We need a friction lining for the damper of a belt tensioner, 100,000 a year. It swings 30° with its steel shoe and rubs in an aluminium bore, dry, at -40 to 120 °C.

Datum: pivot axis; z 0 at the arm's front, negative to the engine; angles anticlockwise from the arm, seen from the front. The bore has a radius of 33 mm and is cylindrical from z -13 to -22.6. The shoe's outside has a radius of 31.6 mm, from 45° to 140° and z -11.7 to -22; beyond 140° it steps out to 32.2 mm. It has three dovetail grooves, 0.5 mm deep and 3.6 mm wide at the bottom, with flanks at 60° to it, at 55°, 92° and 129°.

A spring presses the shoe outward at 90° with up to 1,615 N, at 42 N m of spring torque. The spring's end holds the shoe's heel against a step on the arm, at 190° and 26 mm from the pivot axis, and this step also takes the lining's friction. Friction in the whole tensioner should be 20 to 40% of that torque.

The lining is PA6, injection moulded straight onto the shoe. The plastic fills the three dovetails and needs no glue or rivets.

It covers the shoe's full 95°, and is 9.3 mm high and 1.4 mm thick. On the bore's cylindrical part the projected area is 48.7 x 9 = 438 mm², so 1,615 N gives 3.7 MPa at rest, and the 2,366 N worked out below gives 5.4 MPa as the arm lifts. The front edge stays 1 mm behind the shoe's, where the mould parts. The rubbing face has 0.5° of draft, and the gate is at the free end, away from that face.

Friction is the weak point. The arm's step pushes the lining onto the bore, and as the arm lifts, friction adds to that push. At a coefficient of about 0.25, the load is then 1,615 N / (1 - 0.25 x 33/26) = 2,366 N, and the lining alone gives 0.25 x 2,366 N x 0.033 m = 19.5 N m, or 46%. That is 6% of the spring torque over the limit, before the pivot adds its share. On the way back friction eases the push, and the lining gives 10 N m, or 24%. Before the lining is made, plain PA6 must give way to a PTFE-filled, heat-stabilised grade with a coefficient of about 0.15 on aluminium. At 0.15 the lining gives 9.9 N m, or 24%, on lift, and 6.7 N m, or 16%, on the way back. The greased pivot, 17 mm in radius, carries the push on the step and the belt's load, together about 2,480 N on lift and 1,640 N on the way back. At a coefficient of 0.1 it adds 4.2 and 2.8 N m, which makes about 34% and 23% in all. Wear and creep at 120 °C are to be tested.

CAD program (CadQuery, mm):

```python
"""Friction band. Moulded onto the shoe and into its dovetails."""

from math import radians, tan
import cadquery as cq

LEAST_DRAFT = 0.5  # faces that fit or drive
DRUM_R = 33
FRONT_END = 180  # angle of the spring's end, at the shoe's heel
SHOE_FROM, BAND_TO = FRONT_END - 135, FRONT_END - 40
SHOE_R, SHOE_BACK, BAND_FACE = 31.6, -22, -12.7
DOVETAILS, DOVETAIL_WIDTH, DOVETAIL_DEPTH = (SHOE_FROM + 10, SHOE_FROM + 47, SHOE_FROM + 84), 3.6, 0.5


outer_r = DRUM_R - 0.02
band = (
    cq.Workplane("XZ")
    .polyline([
        (SHOE_R, BAND_FACE),
        (SHOE_R, SHOE_BACK),
        (outer_r - (BAND_FACE - SHOE_BACK) * tan(radians(LEAST_DRAFT)), SHOE_BACK),
        (outer_r, BAND_FACE),
    ])
    .close()
    .revolve(BAND_TO - SHOE_FROM, (0, 0, 0), (0, 1, 0))
    .rotate((0, 0, 0), (0, 0, 1), SHOE_FROM)
)

# Dovetails, widest at their inner face and rooted in the band
root_width = DOVETAIL_WIDTH - 4 * DOVETAIL_DEPTH / tan(radians(60))
dovetail = (
    cq.Workplane("XY", origin=(0, 0, SHOE_BACK))
    .polyline([
        (SHOE_R - DOVETAIL_DEPTH, -DOVETAIL_WIDTH / 2),
        (SHOE_R + DOVETAIL_DEPTH, -root_width / 2),
        (SHOE_R + DOVETAIL_DEPTH, root_width / 2),
        (SHOE_R - DOVETAIL_DEPTH, DOVETAIL_WIDTH / 2),
    ])
    .close()
    .extrude(BAND_FACE - SHOE_BACK)
)
for angle in DOVETAILS:
    band = band.union(dovetail.rotate((0, 0, 0), (0, 0, 1), angle))

result = band
```
